When a cart nears the end of its track, a feeler swings this small lever and a switch opens. The origin is the pivot; x points toward the switch and y up.

The lever is pinned to the feeler's 2.9 mm brass shaft by a 1 × 8 mm spring pin, with the feeler's leg leaning 14° toward the switch. It turns between two walls 8.6 mm apart. At rest it holds the switch's lever at x = 5.5, y = −10, adjustable by 2 mm either way. A coil spring, 3.7 mm inside, is seated at x = −16, y = −18; it is 13 mm long at rest and pushes with 1.2 N. A stop with its face at x = 0 and its top at y = −20.75 takes that push. The swing is 17° away from the switch. Two a year, in a dusty room.

Prints and switches scatter, so the contact has to be adjustable. An M3 set screw does this. Its thread is a brass insert pressed hot into a 4 mm hole, as a fine thread in nylon would wear.

The lever is 8 mm thick, which leaves 0.3 mm to each wall. Its arm is 6 mm wide, so the spring side lies at x = −3 and the spring gets its 13 mm. A small cone there, 3 mm at its foot, centres the coil.

Below the screw the arm narrows to a tail whose edge lies at x = 0, where it meets the stop. The tail runs down to y = −24, 3.25 mm past the stop's top. The spring holds it there with 1.2 × 18 = 22 N mm.

A 9 mm hub surrounds the 3.2 mm bore. The pin's hole crosses it at 14°, which sets the feeler's lean without a jig. The piece is printed in PA12, as two don't pay for tooling.

CAD program (CadQuery, mm):

```python
"""Feeler rocker. Origin on the pivot. It hangs down; its set screw holds the switch shut, and its spring pushes on its tail."""

import cadquery as cq

FEELER_BORE = 3.2
FEELER_LEAN = 14
ROCKER_T = 8
ROCKER_W = 6
ROCKER_HUB = 9
ROCKER_PIN = (1, 8)
ADJUSTER_AT = 10
NOSE_AT = 14
SPRING_AT = 18
TAIL_AT = 24
INSERT_D = 4
PIP_D = 3
PIP_H = 1.5

half = ROCKER_W / 2

hub = cq.Workplane("XY").circle(ROCKER_HUB / 2).extrude(ROCKER_T)
pip = cq.Workplane(
    obj=cq.Solid.makeCone(
        PIP_D / 2,
        PIP_D / 3,
        PIP_H,
        pnt=cq.Vector(-half, -SPRING_AT, ROCKER_T / 2),
        dir=cq.Vector(-1, 0, 0),
    )
)

adjuster_hole = (
    cq.Workplane("YZ", origin=(-half, -ADJUSTER_AT, ROCKER_T / 2))
    .circle(INSERT_D / 2)
    .extrude(ROCKER_W)
)
bore = cq.Workplane("XY").circle(FEELER_BORE / 2).extrude(ROCKER_T)
pin_hole = (
    cq.Workplane("YZ", origin=(0, 0, ROCKER_T / 2))
    .circle(ROCKER_PIN[0] / 2)
    .extrude(ROCKER_HUB, both=True)
    .rotate((0, 0, 0), (0, 0, 1), FEELER_LEAN)
)

rocker = (
    cq.Workplane("XY")
    .polyline([(-half, 0), (-half, -TAIL_AT), (0, -TAIL_AT), (0, -SPRING_AT), (half, -NOSE_AT), (half, 0)])
    .close()
    .extrude(ROCKER_T)
    .union(hub)
    .cut(adjuster_hole)
    .union(pip)
    .cut(bore)
    .cut(pin_hole)
)

result = rocker
```
